A small robot's rear caster rises on a spring when the floor is uneven, and this part guides it and takes the spring's push. It stands on the chassis plate across a 90 x 54 mm window, held at M4 threads 54 mm either side of the caster's axis. The caster's carrier plate rests 19 mm below the chassis's top face and must be stopped when level with it. Two 6 mm pins, 60 mm long under their heads, stand on the carrier 36 mm either side of the axis; each runs in two 12 x 19 mm ball bushings, and its head ends the downward travel. The spring, 16 mm across and 46 mm long at rest, stands on the carrier and pushes with 12 to 20 N. Setting the robot down on this caster can bring 75 N. A circuit board's edge is 14 mm ahead of the axis. We need five a year, for indoor use.

Everything stands in one row across the window, so the part becomes a bridge: a foot 122 x 22 x 7.5 mm with three upright barrels. At 22 mm wide it clears the circuit board by 3 mm. Its flat underside is the carrier's upper stop.

The pins set the height. Their heads must rest 60 - 19 = 41 mm above the chassis, so the outer barrels are 41 mm high: a 3 mm lip below and 38 mm for two bushings. The bores are 12.3 mm, so the bushings slip in and are glued.

The spring's top comes at 46 - 19 = 27 mm, which is the depth of the 17.6 mm pocket in the middle barrel. Two 3 mm webs tie the barrels together. At 75 N between screws 108 mm apart, the bending moment is 75 x 108/4 = 2,025 N mm and the stress at the pocket about 2 MPa. Sintered PA12 carries that, and is printed with the bores upright.

CAD program (build123d, mm):

```python
"""Spring tower."""

from functools import cache
from build123d import *

SIDES = (1, -1)
CLEAR = {3: 3.4, 4: 4.5, 5: 5.5}
CHASSIS_Z, CHASSIS_T = 85, 4.76
CHASSIS_TOP = CHASSIS_Z + CHASSIS_T
LEAD_IN = 0.5
CASTER_H = 66
CASTER_HOLES = 38
GUIDE_X = 36
GUIDE_D = 6
GUIDE_PLAY = 0.3
LIFT_GUIDE_L = 60
BUSHING_D = 12
BUSHING_LIP = 3
CARRIER_TOP = CASTER_H + CHASSIS_T
TOWER_L, TOWER_W, TOWER_FOOT, TOWER_SCREW, TOWER_POCKET = 122, 22, 7.5, 54, 17.6
LIFT_SPRING = dict(wire=1.1, outer=16, active_coils=11, free_length=75, fitted_length=46)


def square(w, h=None):
    return [(s * w / 2, t * (h or w) / 2) for s in SIDES for t in SIDES]


def turned(*profile):
    """A round body from its half section (radius, z)."""
    with BuildPart() as body:
        with BuildSketch(Plane.XZ):
            Polygon(*profile, align=None)
        revolve(axis=Axis.Z)
    return body.part


def rod(d, z0, z1, bore=0):
    return turned((bore / 2, z0), (d / 2, z0), (d / 2, z1), (bore / 2, z1))


def brick(xs, ys, zs):
    (x0, x1), (y0, y1), (z0, z1) = sorted(xs), sorted(ys), sorted(zs)
    return Solid.make_box(x1 - x0, y1 - y0, z1 - z0, Plane((x0, y0, z0)))


CARRIER_TAPS = {4: square(CASTER_HOLES), 5: [(s * GUIDE_X, 0) for s in SIDES]}


def bushing_bore(length):
    """Up from a lip, with a lead-in at its mouth."""
    r, q = (BUSHING_D + GUIDE_PLAY) / 2, GUIDE_D / 2 + 0.5
    return turned((0, 0), (q, 0), (q, BUSHING_LIP), (r, BUSHING_LIP), (r, length - LEAD_IN), (r + LEAD_IN, length), (0, length))


@cache
def make_spring_tower():
    """Bridges the chassis's window and stops the carrier, with the spring between two pairs of ball bushings."""
    top = CARRIER_TOP + LIFT_GUIDE_L - CHASSIS_TOP
    with BuildPart() as tower:
        with BuildSketch():
            SlotOverall(TOWER_L, TOWER_W)
        extrude(amount=TOWER_FOOT)
        add([rod(TOWER_W, 0, top - 8), brick((-GUIDE_X, GUIDE_X), (-9, -6), (0, top - 8)), brick((-GUIDE_X, GUIDE_X), (6, 9), (0, top - 8))])
        with Locations(CARRIER_TAPS[5]):
            add(rod(18, 0, top))
            add(bushing_bore(top), mode=Mode.SUBTRACT)
        with Locations([(s * TOWER_SCREW, 0) for s in SIDES]):
            Hole(CLEAR[4] / 2)
        add(rod(TOWER_POCKET, -1, CARRIER_TOP + LIFT_SPRING["fitted_length"] - CHASSIS_TOP), mode=Mode.SUBTRACT)
    return tower.part


result = make_spring_tower()
```
